- A fixed mark on a robot's column. The fitter measures from it to the lower edge of the lift carriage to set the lift's zero; the reading may be 0.5 mm out.
- Seat: the column's flat side, 8 mm steel, with two M4 threads one above the other, 22 mm apart.
- Those threads lie 11 mm behind the column's front edge, past which the carriage travels.
- At the lower of the two places a welded rib stands 14 mm behind their line.
- No load beyond a gauge held against it by hand.
- Indoors, some dust; it stays in view.
- Two on each robot, 400 a year.

A gauge needs a straight edge that stands off the column and does not rust. Aluminium gives that, and laser-cut 5052 plate needs only two drilled holes.

The block is 18 mm wide. That keeps its front 2 mm behind the column's edge, out of the carriage's way, and leaves 5 mm to the rib. Its height of 36 mm puts 7 mm of metal beyond each screw's centre. At 10 mm thick it gives the gauge a ledge to rest on, and an M4 x 16 screw still gets 6 mm of thread in the wall.

The holes are 4.5 mm, so the block can shift 0.25 mm. With the cut edge's own error that stays inside the 0.5 mm allowed, and no dowel is needed. The corners have a 2 mm radius.

CAD program (CadQuery, mm):

```python
"""Datum block. The lift's zero is set by measuring from it to the carriage's lower edge.

Drawn lying on its back: y runs up the column, and z = 0 is the face on the wall, with the origin midway between the screws.
"""

import cadquery as cq

CLEAR = {3: 3.4, 4: 4.5, 5: 5.5, 6: 6.6, 8: 9, 10: 11, 12: 13.5, 16: 18}
DATUM_HOLES = (-11, 11)
DATUM_T = 10

datum = (
    cq.Workplane("XY")
    .box(18, 36, DATUM_T, centered=(True, True, False))
    .edges("|Z")
    .fillet(2)
    .faces(">Z")
    .workplane(origin=(0, 0, DATUM_T))
    .pushPoints([(0, y) for y in DATUM_HOLES])
    .hole(CLEAR[4])
)

result = datum
```
